The tuning drive of a vacuum capacitor needs a screw that turns in place and moves a nut, 10 mm long in the thread, by 21 mm at 1 mm a turn. Datum is the outer face of a thrust bearing of 8 mm bore. Outward of it, a shaft end with an 8 mm bore, 15 mm deep, is joined by a 3 mm cross pin 5 mm away. Inward, bearing and housing have 8 mm bores as far as 14 mm, and the nut's outermost face comes to 16.5 mm. The nut pulls inward with up to 130 N. Both ends of its travel must be stopped on this part, against 3 N m by hand, which can make 4.5 kN; the inner stop is a 9 mm washer fitted after the nut. Parts run greased. Quantity: 500 a year.

Both stops on one part keep their force between screw and nut, so the housing never feels it. I turn the whole screw from stainless 303 bar, which cuts clean threads and doesn't rust in cabinet air.

A collar 13 mm across and 2.1 mm thick is the outer stop. It starts 0.4 mm inside the housing's face, which is the end play. The M8 × 1 thread follows, and ends 31 mm from the collar: 21 mm of travel plus the nut's 10 mm. There an M4 hole, threaded 10.5 mm deep, takes the screw that holds the washer.

A 6.6 mm neck, 2 mm long, lets the threading tool run out. The weakest section is round the M4 hole: 4.5 kN on about 23 mm² is 195 MPa. Annealed 303 can yield at 190 MPa, so the bar must be cold drawn, with a yield of at least 350 MPa. The journal is 7.96 mm to run in the 8 mm bores, and its 13 mm tail is cross drilled for the pin.

CAD program (OpenSCAD, mm):

```openscad
// Lead screw. Z = 0 is the face of the thrust bearing; the thread points to +Z.

$fn = 96;

M4 = 4;
M4_PITCH = 0.7;
M3_HEAD_D = 5.5;  // DIN 86 round head
CAP_T = 1.5;  // wall of the capacitor's end cap, on which the housing stands
DRIVE_CAP_X = 3;
CUP_H = 16.5;
OVERLAP = 12;
MOVING_X = 74.5;  // back of the capacitor's moving electrode
FIXED_X = 109.5;  // back of its fixed electrode
STROKE = 21;
INWARD = FIXED_X - 2 * CUP_H + OVERLAP - MOVING_X;
OUTWARD = STROKE - INWARD;
EDGE = 0.5;
RUN_PLAY = 0.04;
BOSS_L = 4.5;
GUIDE_X = DRIVE_CAP_X - BOSS_L;
NUT_SCREW_AT = 4.25;
BACKSTOP = 0.5;  // how far the nut could go past its inner stop with this screw taken out
STEM_X = GUIDE_X - INWARD - BACKSTOP - M3_HEAD_D / 2 - NUT_SCREW_AT;
NUT_HEAD = 10;
NUT_THREAD = 10;
HOUSING_X = DRIVE_CAP_X - CAP_T;
HOUSING_L = 59;
RECESS_L = 8;
HOUSING_HEAD = 15;
BEARING_BORE = 8;
BEARING_H = 7;
BEARING_X = HOUSING_X - HOUSING_L + RECESS_L;
SHAFT_X = BEARING_X - BEARING_H;
JOURNAL_D = BEARING_BORE - RUN_PLAY;
TAIL_L = 13;
CROSS_AT = 5;
CROSS_D = 3;
LEAD_D = 8;
LEAD_NECK_D = 6.6;
LEAD_NECK_L = 2;
LEAD_L = STROKE + NUT_THREAD;  // from the collar to the stop washer
STOP_THREAD = 10.5;
STOP_DRILL = 13;
COLLAR_D = 13;
END_PLAY = 0.4;
JOURNAL_L = HOUSING_HEAD - RECESS_L + BEARING_H + END_PLAY;
LEAD_X = STEM_X - NUT_HEAD - OUTWARD;
COLLAR_L = LEAD_X - SHAFT_X - JOURNAL_L;
eps = 0.01;

function drill_point(d) = d / 2 / tan(59);

// A solid of revolution about Z from (radius, height) corners.
module turned(points) {
    rotate_extrude() polygon(points);
}

module blind_hole(d, depth) {
    turned([[0, -eps], [d / 2, -eps], [d / 2, depth], [0, depth + drill_point(d)]]);
}

journal = JOURNAL_D / 2;
root = LEAD_NECK_D / 2;
foot = JOURNAL_L + COLLAR_L;
tip = foot + LEAD_L;

difference() {
    turned([
        [0, -TAIL_L], [journal - EDGE, -TAIL_L], [journal, EDGE - TAIL_L],
        [journal, JOURNAL_L], [COLLAR_D / 2, JOURNAL_L],
        [COLLAR_D / 2, foot], [root, foot],
        [root, foot + LEAD_NECK_L], [LEAD_D / 2, foot + LEAD_NECK_L],
        [LEAD_D / 2, tip - LEAD_D / 2 + root], [root, tip], [0, tip]
    ]);

    // stop screw: tapping drill and thread
    translate([0, 0, tip]) rotate([180, 0, 0]) {
        blind_hole(M4 - M4_PITCH, STOP_DRILL);
        translate([0, 0, -eps]) cylinder(d = M4, h = STOP_THREAD + eps);
    }

    // cross hole
    translate([0, 0, -CROSS_AT]) rotate([90, 0, 0])
        cylinder(d = CROSS_D, h = JOURNAL_D + 2, center = true);
}
```
